- Needed: 1,500 a year, for a robot's joint motor. The part encloses the spinning rotor and carries the driver board and rear cover.
- Datum: axis and front face of the housing's flange, depths rearwards; angles from the wire port, anticlockwise seen from the front.
- Housing: 68.0 bore, free from depth 4.3 to 7; a 68.6 mouth and six pockets 5.46 wide, rounded 1.76 where they meet it, depth 7 to 8.6; M2 threads at radius 36.55, at 28°, 90°, 150°, 210°, 270° and 332°. Its rear step is 78.6 across.
- Rotor: 65 across to depth 19.2, 64.1 at 19.7, 61 at 20.7; its 8.8 mm hub reaches depth 23.
- Board: 50 across, front face at 24.7, with parts on that face inside radius 20, clear of the dowels. Four M2 at radius 22.3 (64°, 116°, 216°, 310°); two 2.5 mm dowels at radius 22.2 (106°, 227°).
- Rear cover: 61.4 bore at depth 23.25 to 24.7, opening at 45° to 66.1 at 20.9; M2.5 at radius 28.6 (70°, 165°, 230°, 310°); 68 across from depth 20.9.
- The board's encoder must stay central to the rotor.

Between a 65 mm rotor and a 68 mm outside there is room for a 1.0 mm wall and 0.5 mm of running clearance. A turned part holds that, so I use 6061-T6 turned from thick tube, then mill lugs and opening.

In front, a 67.92 mm spigot centres the drum in the housing. Six lugs, 5.3 mm wide and 1.6 mm thick, lie in the pockets under countersunk M2 screws. Their uneven angles allow one position only.

The rear wall is 3.5 mm thick. It gives the M2 and M2.5 screws full threads and takes the dowels 2.4 mm deep in blind holes. An opening of radius 20.2 lets the rotor's hub and the board's parts through. It would leave only 0.8 mm beside the dowel holes, so a boss of radius 3.75 stays round each. A 1.7 mm chamfer fills the corner between wall and rear, still 0.5 mm from the rotor.

The model, in CadQuery:

```python
"""Drum. z = 0 on the front face of the housing's flange, +z forward: a depth of 7 is z = -7."""

from math import cos, hypot, radians, sin
import cadquery as cq

FLANGE_R = 40
FLANGE_Z = -7
STEP_Z = -8.6
EDGE = 0.3
DRUM_R = 34
DRUM_BORE_R = 33
BORE_EDGE = 0.2
SEAM_Z = -20.8
SEAM_EDGE = 0.15
SPIGOT_R = 33.96
SPIGOT_Z = -4.3
SLIP = 0.05
BRACKET_R, BRACKET_Z, BRACKET_EDGE, BOARD_Z = 20.2, -21.2, 1.7, -24.7  # the drum's rear wall carries the board
CONE_R, PILOT_R = 32.9, 30.7
DRUM_SCREW_R, DRUM_SCREW_ANGLES = 36.55, (28, 90, 150, 210, 270, 332)  # uneven: the drum seats one way only
LUG_R = 39.2
LUG_W = 5.3
M2_CLEAR = 2.4
M2_SINK = 4.5
COVER_SCREW_R = 28.6
COVER_SCREW_ANGLES = (70, 165, 230, 310)
COVER_THREAD = 2.5
MILL_CORNER = 1.6
REAM_STOCK = 0.2
REAM_ROOM = 0.6
PIN_PRESS = 0.02
BOARD_SCREW_R = 22.3
BOARD_SCREW_ANGLES = (64, 116, 216, 310)
BOARD_THREAD = 2
LOCATOR_R, LOCATOR_ANGLES = 22.2, (106, 227)  # two dowels centre the encoder and clock the board
LOCATOR_D = 2.5
LOCATOR_DEPTH = 2.4
LOCATOR_MOUTH = 2.9
LOCATOR_BOSS_R, LOCATOR_BLEND = 1.5 * LOCATOR_D, 5.5  # the drum's rear wall swells round each dowel
DRUM_SECTION = [
    (SPIGOT_R - EDGE, SPIGOT_Z),
    (SPIGOT_R, SPIGOT_Z - EDGE),
    (SPIGOT_R, FLANGE_Z),
    (DRUM_R, FLANGE_Z),
    (DRUM_R, SEAM_Z + SEAM_EDGE),
    (DRUM_R - SEAM_EDGE, SEAM_Z),
    (CONE_R, SEAM_Z),
    (PILOT_R - SLIP, SEAM_Z - CONE_R + PILOT_R),
    (PILOT_R - SLIP, BOARD_Z + EDGE),
    (PILOT_R - SLIP - EDGE, BOARD_Z),
    (0, BOARD_Z),
    (0, BRACKET_Z),
    (DRUM_BORE_R - BRACKET_EDGE, BRACKET_Z),
    (DRUM_BORE_R, BRACKET_Z + BRACKET_EDGE),
    (DRUM_BORE_R, SPIGOT_Z - BORE_EDGE),
    (DRUM_BORE_R + BORE_EDGE, SPIGOT_Z),
]


def polar(r, angle):
    return (r * cos(radians(angle)), r * sin(radians(angle)))


def circle_of(r, angles):
    return [polar(r, a) for a in angles]


def radial(r, angles):
    """Places on a circle, each with its x pointing outward."""
    return [cq.Location((0, 0, 0), (0, 0, 1), a) * cq.Location((r, 0, 0)) for a in angles]


def corner_at(edge, r):
    """True for an upright edge at radius r, other than the seam on the x axis."""
    c = edge.Center()
    return abs(hypot(c.x, c.y) - r) < 1e-3 and abs(c.y) > 1e-3


def drum_lugs():
    """The ring with the drum's six lugs."""
    height = FLANGE_Z - STEP_Z
    plane = cq.Workplane("XY", origin=(0, 0, STEP_Z))
    ring = plane.circle(LUG_R).circle(DRUM_BORE_R + 0.5).extrude(height)
    return (
        cq.Workplane("XY", origin=(0, 0, STEP_Z))
        .circle(DRUM_R)
        .extrude(height)
        .pushPoints(radial(FLANGE_R - 3, DRUM_SCREW_ANGLES))
        .rect(12, LUG_W)
        .extrude(height)
        .edges("|Z")
        .filter(lambda e: corner_at(e, DRUM_R))
        .fillet(MILL_CORNER)
        .intersect(ring)
    )


def drum_opening():
    """The opening in the drum's rear wall, which leaves a boss round each dowel."""
    height = BRACKET_Z - BOARD_Z
    bosses = (
        cq.Workplane("XY", origin=(0, 0, BOARD_Z))
        .pushPoints(radial(LOCATOR_R, LOCATOR_ANGLES))
        .circle(LOCATOR_BOSS_R)
        .extrude(height)
    )
    return (
        cq.Workplane("XY", origin=(0, 0, BOARD_Z))
        .circle(BRACKET_R)
        .extrude(height)
        .cut(bosses)
        .edges("|Z")
        .filter(lambda e: corner_at(e, BRACKET_R))
        .fillet(LOCATOR_BLEND)
    )


def from_rear(z):
    """A workplane that faces backward: its y is -y, so angles on it change sign."""
    return cq.Workplane(cq.Plane(origin=(0, 0, z), xDir=(1, 0, 0), normal=(0, 0, -1)))


def rear_circle_of(r, angles):
    return circle_of(r, [-a for a in angles])


drum = (
    cq.Workplane("XZ")
    .polyline(DRUM_SECTION)
    .close()
    .revolve(360, (0, 0, 0), (0, 1, 0))
    .cut(drum_opening())
)
drum = (
    drum.edges("%CIRCLE")
    .filter(lambda e: hypot(e.startPoint().x, e.startPoint().y) < BRACKET_R + 0.01)
    .chamfer(EDGE)
)
drum = drum.union(drum_lugs())
drum = (
    drum.copyWorkplane(from_rear(STEP_Z))
    .pushPoints(rear_circle_of(DRUM_SCREW_R, DRUM_SCREW_ANGLES))
    .cskHole(M2_CLEAR, M2_SINK, 90, FLANGE_Z - STEP_Z)
)
drum = (
    drum.copyWorkplane(cq.Workplane("XY", origin=(0, 0, BRACKET_Z)))
    .pushPoints(circle_of(BOARD_SCREW_R, BOARD_SCREW_ANGLES))
    .hole(BOARD_THREAD, BRACKET_Z - BOARD_Z)
    .pushPoints(circle_of(COVER_SCREW_R, COVER_SCREW_ANGLES))
    .hole(COVER_THREAD, BRACKET_Z - BOARD_Z)
)
drum = (  # blind: the dowels are pressed to the step
    drum.copyWorkplane(from_rear(BOARD_Z))
    .pushPoints(rear_circle_of(LOCATOR_R, LOCATOR_ANGLES))
    .cskHole(LOCATOR_D - PIN_PRESS, LOCATOR_MOUTH, 90, LOCATOR_DEPTH)
    .pushPoints(rear_circle_of(LOCATOR_R, LOCATOR_ANGLES))
    .hole(LOCATOR_D - REAM_STOCK, LOCATOR_DEPTH + REAM_ROOM)
)

result = drum
```
